- Moving half of the fold joint in a spraying drone's rotor arm; 1,800 a year.
- Datum: x outward along the arm from the frame's end, y toward the folding side.
- Fixed fork: gap 22 mm, floor at x 18, tips at x 42, 49 mm round. On the folding side it is cut off at y 21 and its tips are rounded to 10 mm about x 32, y 11, so that a flange lying on them can swing. Pin 8 mm at x 32, y 13.
- Folded by 98°, the arm rests on a block whose face is 9.5 mm from the pin's axis.
- Polyurethane washers, 16 x 10 x 2.5 mm, lie round the pin on both sides, squeezed 0.4 mm.
- A lock sleeve, bore 49.3 mm, pulls outward parts onto the fork's tips by a shoulder at x 48; behind it the bore is 45.1 mm. An O-ring, 46 x 2, must grip the sleeve.
- Arm tube: 40 mm outside. Collar, bore 45.2 mm, with an M5 cross bolt at x 119.
- A 10 mm bundle of motor leads passes through, with its XT90 plug already on.
- Lift: 211 N at x 659.

Most of this piece is round, so I turn it from 6061-T6 bar and mill the tongue afterwards. A 49 mm flange from x 42 to 48 meets the fork's tips and gives the sleeve a shoulder to pull on; its rim holds the O-ring's groove.

The tongue is 21.9 mm thick for the 22 mm gap. Its pin hole is 8.2 mm, and that play lets the sleeve, not the pin, seat the flange. Washer seats 2.05 mm deep leave 2.1 mm for a 2.5 mm washer, which gives the squeeze asked for. A flat 9.5 mm from the pin meets the stop, and the lug is rounded to 9 mm so that it swings clear of the fork's floor.

The leads pass a 25 x 16 mm way, set off centre away from the pin. The tube is bonded 74 mm deep and cross bolted. At the socket's floor lift gives 211 x 0.605 = 128 N m on 3,130 mm³, or 41 MPa.

The part in OpenSCAD (millimetres):

```openscad
// Hinge tongue.

$fn = 192;
eps = 0.01;

LEAD_IN = 0.5;
TUBE_D = 40;
FORK_D = 49;
FORK_TIP = 42;
PIN_X = 32;
PIN_Y = 13;
PIN_D = 8;
TONGUE_PIN_D = PIN_D + 0.2;  // the play lets the sleeve draw the flange onto the fork's tips
TONGUE_W = 21.9;
TONGUE_START = 20;
LUG_R = 9;
HEEL = 9.5;
EDGE_BREAK = 1;
WIREWAY_EASE = 3;
HINGE_WASHER_SEAT = [16.4, 2.05];
FLANGE_END = 48;
SOCKET_D = 44.8;
SOCKET_FLOOR = 54;
SOCKET_END = 128;
LOCK_RING = [46, 2];  // O-ring that keeps the sleeve from shaking loose
LOCK_RING_X = 45;
LOCK_GROOVE_W = 2.6;
WIREWAY = [25, 16];
WIREWAY_Y = -6;
WIREWAY_R = 5.5;
SLEEVE_LENGTH = 56;
COLLAR_LENGTH = 30;
COLLAR_X = FLANGE_END + SLEEVE_LENGTH;
CROSS_BOLT_X = COLLAR_X + COLLAR_LENGTH / 2;
CROSS_BOLT_BORE_D = 5.3;

WIREWAY_EASE_Y = WIREWAY_Y + WIREWAY[0] / 2 + EDGE_BREAK - WIREWAY_EASE;

TUBE_SEAT_D = TUBE_D + 0.15;  // bond line
TONGUE_PROFILE = [
    [FORK_D, FLANGE_END],
    [SOCKET_D, FLANGE_END],
    [SOCKET_D, SOCKET_END - LEAD_IN],
    [SOCKET_D - 2 * LEAD_IN, SOCKET_END]
];
SEAT_PROFILE = [
    [TUBE_SEAT_D + 2 * LEAD_IN, SOCKET_END],
    [TUBE_SEAT_D, SOCKET_END - LEAD_IN],
    [TUBE_SEAT_D, SOCKET_FLOOR]
];

// A solid of revolution about the x axis, from [diameter, station] points.
module turned(profile) {
    rotate([0, 90, 0])
        rotate_extrude()
            polygon([for (p = profile) [p[0] / 2, p[1]]]);
}

// Stands a shape drawn in y and z at station x, with its height along x.
module across(x = 0) {
    translate([x, 0, 0])
        rotate([90, 0, 90])
            children();
}

module rounded_rectangle(size, r) {
    offset(r = r)
        square([size[0] - 2 * r, size[1] - 2 * r], center = true);
}

module lock_ring_groove() {
    across(LOCK_RING_X)
        linear_extrude(LOCK_GROOVE_W, center = true)
            difference() {
                circle(FORK_D);
                circle(d = LOCK_RING[0]);
            }
}

module flats() {
    across()
        linear_extrude(FORK_TIP)
            difference() {
                circle(FORK_D);
                square([3 * FORK_D, TONGUE_W], center = true);
            }
}

module wireway() {
    across()
        linear_extrude(SOCKET_FLOOR + 1)
            translate([WIREWAY_Y, 0])
                rounded_rectangle(WIREWAY, WIREWAY_R);
}

module heel_and_corner() {
    linear_extrude(2 * FORK_D, center = true)
        difference() {
            translate([FORK_TIP - FORK_D, PIN_Y])
                square(FORK_D);
            translate([PIN_X - LUG_R + FORK_D / 2, PIN_Y + HEEL - FORK_D / 2])
                rounded_rectangle([FORK_D, FORK_D], LUG_R);
        }
}

module wireway_ease() {
    across(PIN_X - LUG_R)
        hull()
            for (side = [-1, 1])
                translate([WIREWAY_EASE_Y, side * WIREWAY_EASE, -eps])
                    cylinder(h = 2 * EDGE_BREAK + eps,
                             r1 = WIREWAY_EASE + eps,
                             r2 = WIREWAY_EASE - 2 * EDGE_BREAK);
}

module pin_bore() {
    translate([PIN_X, PIN_Y, 0]) {
        cylinder(h = TONGUE_W + 2, d = TONGUE_PIN_D, center = true);
        for (side = [0, 1])
            mirror([0, 0, side])
                translate([0, 0, TONGUE_W / 2 - HINGE_WASHER_SEAT[1]])
                    cylinder(h = HINGE_WASHER_SEAT[1] + 1, d = HINGE_WASHER_SEAT[0]);
    }
}

module cross_bolt_bore(x, d) {
    translate([x, 0, 0])
        cylinder(h = d + 2, d = CROSS_BOLT_BORE_D, center = true);
}

module tongue() {
    difference() {
        turned(concat(
            [[0, TONGUE_START], [FORK_D, TONGUE_START]],
            TONGUE_PROFILE,
            SEAT_PROFILE,
            [[0, SOCKET_FLOOR]]
        ));
        lock_ring_groove();  // groove for the lock ring
        flats();
        wireway();  // way for the motor's leads
        // the lug is cut back to swing clear of the fork's floor
        translate([0, 0, -FORK_D / 2 - 1])
            cube([PIN_X - LUG_R, FORK_D, FORK_D + 2]);
        heel_and_corner();  // the flat heel, and the lug's round corner
        wireway_ease();  // the edge that the leads bend round
        pin_bore();
        cross_bolt_bore(CROSS_BOLT_X, SOCKET_D);
    }
}

tongue();
```
